This half shell covers the back side of a robot thumb's middle segment. It must also stop loose pins and a link from walking out sideways.

Datum: the middle joint, x toward the tip, y toward the pad; depths are from the thumb's mid-plane, where the other half meets it.

Axle ends tapped M1.6 stand at (0, 0) and (−2.4, −6.2), both at depth 8.15, and at (22, 1.6), depth 5.5. The segment's own side plate ends at depth 5.5. Outside it, near the joint, a link 1 mm thick ends at depth 6.7 on the axle at (−2.4, −6.2), and the base segment's plate ends at 8.0; both swing through about 45°. Two pins end at depth 6: 2.5 mm at (−2, −12.3) and 1.5 mm at (0.6, −9.2). The thicker one carries a 5 mm push rod, which comes in from the base segment along the mid-plane and also swings through about 45°. A 1 mm rubber sleeve goes round the segment between x 5 and 20 and stands 0.1 mm proud of the shell. The tip segment turns at (22, 1.6).

Indoor use; 1,000 a year.

The inside needs two depths, and that shapes the shell. Most of it is hollowed to 5.5 mm, level with the outer face of the segment's plate. Near the joint a deeper pocket, to 8.15 mm, lets the link and the base plate swing. Injection moulding in PC-ABS gives both in one piece, with 3° on the pocket walls so that the core draws.

Three M1.6 screws hold the shell to the axle ends. About 1 mm of plastic lies under each head, enough for a cover, and the axle ends support it.

The retaining features cost no extra pieces. Blind holes 6.2 mm deep cap the two pins with 0.2 mm to spare. A 5.2 mm pad stands 0.15 mm off the link and keeps it on its axle.

A band 0.9 mm deep is sunk into the outside, so the rubber sleeve stands only 0.1 mm proud. At the far end a round ear of 3.9 mm radius covers the tip's pivot.

The part in CadQuery (millimetres):

```python
"""Thumb shell back. The front half is built toward +Z and mirrored at the end, so this shell lies at negative z: a depth of 5.5 is z = -5.5."""

import math
import cadquery as cq

AXLE_D = 3
ROD_PIN_D = 2.5
SPRING_PIN_D = 1.5
M16_CLEAR = 1.8
HEAD_BORE = 3.5  # for ISO 7045 M1.6 heads
DRAFT = 1
SLEEVE_T = 0.9
THUMB_END = (22, 1.6)
THUMB_LUG = (-2.4, -6.2)  # link axle from the middle joint
THUMB_CRANK = (-2, -12.3)  # rod pin from the middle joint
TIP_SPRING_PIN = (0.6, -9.2)
THUMB_LINK_Z = 5.7
THUMB_LINK_T = 1
THUMB_AXLE, END_AXLE = 16.3, 11
CHEEK_HEAD_Z = 9.1
END_HEAD_Z = 6.7
KNUCKLE = ((-11, -15.5, 9, 9.8), (-5, -16.1, 9, 9.9), (0, -16.6, 8.4, 9.9), (5, -15.7, 7.1, 9.7), (11, -12.7, 6.8, 9), (18, -10.8, 6.8, 8.2), (27, -9.2, 6.8, 7.4))


def belt(circles, grow=0):
    """The wire of a belt laid anticlockwise round circles (x, y, r); a negative r is a hollow."""
    circles = [(cq.Vector(x, y, 0), r + grow) for x, y, r in circles]
    normals = [math.atan2((b - a).y, (b - a).x) - math.acos(max(-1, min(1, (p - q) / (b - a).Length))) for (a, p), (b, q) in zip(circles, circles[1:] + circles[:1])]
    on = lambda circle, t: circle[0] + cq.Vector(math.cos(t), math.sin(t), 0) * circle[1]
    edges = []
    for k, circle in enumerate(circles):
        start, end = normals[k - 1], normals[k]
        sweep = (end - start) % math.tau if circle[1] > 0 else -((start - end) % math.tau)
        if abs(circle[1]) > 1e-9:
            edges.append(cq.Edge.makeThreePointArc(on(circle, start), on(circle, start + sweep / 2), on(circle, end)))
        edges.append(cq.Edge.makeLine(on(circle, end), on(circles[(k + 1) % len(circles)], end)))
    return cq.Wire.assembleEdges(edges)


def outline(corners, grow=0):
    """The wire through corners (x, y, radius), anticlockwise."""
    circles = []
    for k, (x, y, r) in enumerate(corners):
        here = cq.Vector(x, y, 0)
        back, on = ((cq.Vector(*corners[j % len(corners)][:2], 0) - here).normalized() for j in (k - 1, k + 1))
        centre = here + (back + on).normalized() * (r / math.sin(math.acos(back.dot(on)) / 2))
        circles.append((centre.x, centre.y, math.copysign(r, on.cross(back).z)))
    return belt(circles, grow)


def drafted(corners, levels, draft, grow=0):
    """A prism through levels whose outline grows by the draft angle away from level 0."""
    slope = math.tan(math.radians(draft))
    return cq.Solid.makeLoft([outline(corners, grow + slope * abs(z)).moved(cq.Location(cq.Vector(0, 0, z))) for z in levels], True)


def peg(at, z, d, length, draft=0):
    base, up = cq.Vector(*at, z), cq.Vector(0, 0, 1)
    if draft:
        return cq.Solid.makeCone(d / 2, d / 2 + length * math.tan(math.radians(draft)), length, base, up)
    return cq.Solid.makeCylinder(d / 2, length, base, up)


def section(x, y0, y1, z, full, spans, draft, side):
    """A full oval across X, widest at z = 0; side 1 gives the upper half."""
    y, half, edges = (y0 + y1) / 2, (y1 - y0) / 2, []
    for high in (z,) if side else (z, -z):
        lean = math.tan(math.radians(draft)) * abs(high)
        turns = [k * math.pi / 400 for k in range(401)]
        reach = [(abs(math.cos(t)) ** full + abs(math.sin(t)) ** full) ** (-1 / full) for t in turns]
        fine = [cq.Vector(x, y + (half - lean * r * math.sin(t)) * r * math.cos(t), high * r * round(math.sin(t), 12)) for t, r in zip(turns, reach)]
        run = [0]
        for a, b in zip(fine, fine[1:]):
            run.append(run[-1] + (b - a).Length)
        points = [fine[0]]
        for k in range(1, spans):
            s = run[-1] * k / spans
            i = max(j for j, length in enumerate(run) if length <= s)
            points.append(fine[i] + (fine[i + 1] - fine[i]) * ((s - run[i]) / (run[i + 1] - run[i])))
        points.append(fine[-1])
        ways = [cq.Vector(0, -lean, way * high).normalized() * (run[-1] / spans) for way in (1, -1)]
        edges.append(cq.Edge.makeSpline(points, tangents=ways, parameters=[float(k) for k in range(spans + 1)], scale=False))
    if side:
        edges.append(cq.Edge.makeLine(cq.Vector(x, y0, 0), cq.Vector(x, y1, 0)))
    return cq.Wire.assembleEdges(edges)


def even(rows, count):
    """Rows at even steps, on curves that pass through the given ones without overshoot."""
    steps = [math.hypot(b[0] - a[0], max(abs(v - u) for u, v in zip(a[1:], b[1:]))) for a, b in zip(rows, rows[1:])]
    rates = [[(v - u) / h for u, v in zip(a, b)] for a, b, h in zip(rows, rows[1:], steps)]
    slopes = [rates[0], *([2 * p * q / (p + q) if p * q > 0 else 0 for p, q in zip(a, b)] for a, b in zip(rates, rates[1:])), rates[-1]]
    out = []
    for i in range(count):
        s, k = i * sum(steps) / (count - 1), 0
        while k < len(steps) - 1 and s > steps[k]:
            s, k = s - steps[k], k + 1
        t, h = s / steps[k], steps[k]
        out.append([(1 + 2 * t) * (1 - t) ** 2 * a + t * (1 - t) ** 2 * h * p + t * t * (3 - 2 * t) * b + t * t * (t - 1) * h * q for a, b, p, q in zip(rows[k], rows[k + 1], slopes[k], slopes[k + 1])])
    return out


def inset(rows, wall, count):
    """The rows of the surface that lies a wall further in; it runs a little past both ends."""
    rows = even(rows, count)
    near = [(rows[max(k - 1, 0)], rows[min(k + 1, count - 1)]) for k in range(count)]
    rows = [[r[0], *(r[i] + way * wall * math.hypot(1, (b[i] - a[i]) / (b[0] - a[0])) for i, way in ((1, 1), (2, -1), (3, -1)))] for r, (a, b) in zip(rows, near)]
    rows[0][0] -= 0.1 * abs(wall)
    rows[-1][0] += 0.1 * abs(wall)
    return rows


def limb(rows, wall=0, side=0, full=4, count=10, spans=12, draft=DRAFT):
    """A finger's or thumb's body through rows (x, back, palm side, half width)."""
    return cq.Solid.makeLoft([section(*r, full, spans, draft, side) for r in inset(rows, wall, count)])


def ear(at, r, low, high):
    pad = cq.Solid.makeCone(r, r - 0.05, high - low, cq.Vector(*at, low), cq.Vector(0, 0, 1))
    return cq.Workplane(obj=pad).faces(">Z").edges().fillet(0.7)


def screw_seat(shell, at, head_z):
    return shell.cut(peg(at, 0.5, M16_CLEAR, head_z)).cut(peg(at, head_z, HEAD_BORE, 5, DRAFT))


def thumb_sleeve_room():
    band = ((11.6, -16, 0.5), (20.6, -16, 0.5), (20, -4.4, 3), (16.4, 0.4, 4), (17, 9, 0.5), (5.2, 9, 0.5), (6.8, 0, 8), (6, -7.4, 4), (10.6, -11.4, 3))
    return cq.Workplane(obj=drafted(band, (-12, -0.5, 12), DRAFT)).cut(limb(KNUCKLE, SLEEVE_T))


def thumb_room():
    room = ((-13, -20, 0.5), (-3.9, -20, 0.5), (-3.9, -15.1, 0.4), (2.5, -15, 4), (11, -10, 6), (28, -6.6, 0.5), (28, 10, 0.5), (19.2, 10, 0.5), (18.4, 3.7, 0.6), (-13, 3.7, 0.5))
    links = ((-13, -9.6, 0.5), (0.6, -9.6, 3), (4.2, -1, 3), (5, 3.8, 2), (2, 12, 0.5), (-13, 12, 0.5))
    return (
        cq.Workplane(obj=drafted(links, (-0.01, THUMB_AXLE / 2), -3 * DRAFT, 0.32))
        .cut(peg(THUMB_LUG, THUMB_LINK_Z + THUMB_LINK_T + 0.15, 5.2, 3, DRAFT))  # keeps the link on its axle
        .union(cq.Workplane(obj=drafted(room, (-0.01, END_AXLE / 2), -3 * DRAFT, 0.25)))
    )


def make_thumb_shell_front():
    side = ((-8.2, -14, 1.5), (-3.6, -15.2, 0.4), (-3.6, -19, 0.5), (23.2, -19, 0.5), (22.4, -1, 0.5), (18.6, 3, 1), (18.4, 10, 0.5), (4.3, 10, 0.5), (4.3, 3.5, 0.5), (0.6, 5, 4), (-4.4, 5.2, 5), (-8.8, -4.4, 8))
    shell = (
        cq.Workplane(obj=limb(KNUCKLE, side=1))
        .intersect(cq.Workplane(obj=drafted(side, (-0.1, 11), -DRAFT)))
        .cut(thumb_sleeve_room())
        .union(ear(THUMB_END, 3.9, END_AXLE / 2 - 0.5, 8.2))
        .cut(thumb_room())
        .cut(peg(THUMB_LUG, 0, AXLE_D + 0.1, THUMB_AXLE / 2))
    )
    for at, d in ((THUMB_CRANK, ROD_PIN_D), (TIP_SPRING_PIN, SPRING_PIN_D)):
        shell = shell.cut(peg(at, 0, d + 0.2, 6.2))
    shell = screw_seat(shell, (0, 0), CHEEK_HEAD_Z)
    shell = screw_seat(shell, THUMB_LUG, CHEEK_HEAD_Z)
    return screw_seat(shell, THUMB_END, END_HEAD_Z)


result = make_thumb_shell_front().mirror("XY")
```
